- Friction tyre on a motor-driven stub, which turns a round bowl by its smooth 300 mm rim.
- Stub: 6 mm across, with 24.7 mm of free length above a collar. The rim meets it about 11 mm above the collar.
- The motor runs at 250 rpm in 1.8 degree steps. The bowl should turn at about 10 rpm, in steps under 0.1 degree.
- A spring presses it on the rim with 12 N, and it must pass on 2.4 N along the rim.
- The stub's axis stands 153 mm from the bowl's axis at its forward stop, and must let the bowl lift off at 158.6 mm.
- Wet buffers, some solvent, 4 to 40 °C. It wears and should change without tools.
- 1,500 a year, plus spares.

With 12 N of pressure and 2.4 N to pass on, a friction coefficient of 0.2 is enough. Rubber gives more, and EPDM stands water and buffers.

The diameter follows from the speed. At 12 mm the ratio to the rim is about 25, so 250 rpm become 10 rpm and a motor step becomes about 0.07 degree. The radius of 6 mm also suits the travel: the tyre reaches about 3 mm past the rim at the forward stop, so the spring always loads it, and clears the rim by about 2.5 mm when pushed back.

The bore is 5.4 mm and stretches 11% over the 6 mm stub. That grip holds it without glue, and a user can pull it off. At 24 mm long it covers nearly the whole stub, so the rim may sit a little high or low.

It is a plain length cut from extruded tube, which needs no mould.

CAD program (CadQuery, mm):

```python
"""Drive sleeve."""

import cadquery as cq

SLEEVE_D = 12
SLEEVE_L = 24
HUB_TIP_D = 6
SLEEVE_STRETCH = 0.6

outside = SLEEVE_D
bore = HUB_TIP_D - SLEEVE_STRETCH
length = SLEEVE_L

result = cq.Workplane("XY").circle(outside / 2).circle(bore / 2).extrude(length)
```
